Needed: 50,000 a year of the bolt that pulls a vacuum clamp's two forks together. It hangs on a pin in the lower fork and swings by hand into an open slot in the upper one. Distances are from the pin's axis, along the bolt.

- Pin: 4.95 mm. The lower fork's slot is 7.0 mm wide at the pin and 6.7 near its outer face. The fork reaches 7 mm towards the upper fork and 6 mm the other way, and the slot's end wall is 7.2 mm to the side.
- Upper fork's slot: 6.7 mm at its narrowest.
- Upper fork's outer face: at about 22 mm when tight, about 40 mm when the nut first catches, 45 mm at worst.
- On it lie washers 2.1 mm thick in all, then an M6 x 1 brass nut with 9.5 mm of thread.
- Pull: 1.67 kN.
- Room air, 150 °C, thread often dry.

The length follows from the first catch: 40 + 2.1 + 9.5 = 51.6 mm, so 53.5 mm gives the nut its full thread there. At the worst 45 mm it still holds by about six threads. The thread runs 40 mm back from the tip, well below the tight position, and the tip is chamfered by 0.6 mm to start the nut.

At 1.67 kN the M6 thread, with a stress area of 20.1 mm², sees 83 MPa, easy for stainless 304, which also needs no plating on its thread. Dry, it would tend to gall in a stainless nut, but not in the brass one. The bolt is cold-headed: the shank is extruded, a ball is upset at its end, and the thread is rolled up from a 5.35 mm shank.

The 11.5 mm ball stays within the lower fork's height and clears the slot's end wall. Trimmed flat to 6.2 mm, it has at least 0.2 mm a side in the slot. The 5.2 mm hole is drilled, and turns freely on the pin.

The model, in build123d:

```python
"""Eye bolt."""

from build123d import *

EYE_HOLE = 5.2
THREAD_D, PITCH = 6, 1
BOLT_L = 53.5
THREAD_L = 40
TIP_CHAMFER = 0.6
EYE_D, EYE_T = 11.5, 6.2  # a ball with two flats
SHANK_D = THREAD_D - 0.65 * PITCH  # the thread is rolled up from this

with BuildPart() as bolt:
    Sphere(EYE_D / 2)
    Box(2 * EYE_D, EYE_T, 2 * EYE_D, mode=Mode.INTERSECT)
    Cylinder(SHANK_D / 2, BOLT_L - THREAD_L, align=(Align.CENTER, Align.CENTER, Align.MIN))
    with BuildSketch(Plane.XY.offset(BOLT_L)):
        Circle(THREAD_D / 2)
    extrude(amount=-THREAD_L)
    chamfer(bolt.edges().sort_by(Axis.Z)[-1], TIP_CHAMFER)
    with Locations(Plane.XZ):
        Hole(EYE_HOLE / 2)

result = bolt.part
```
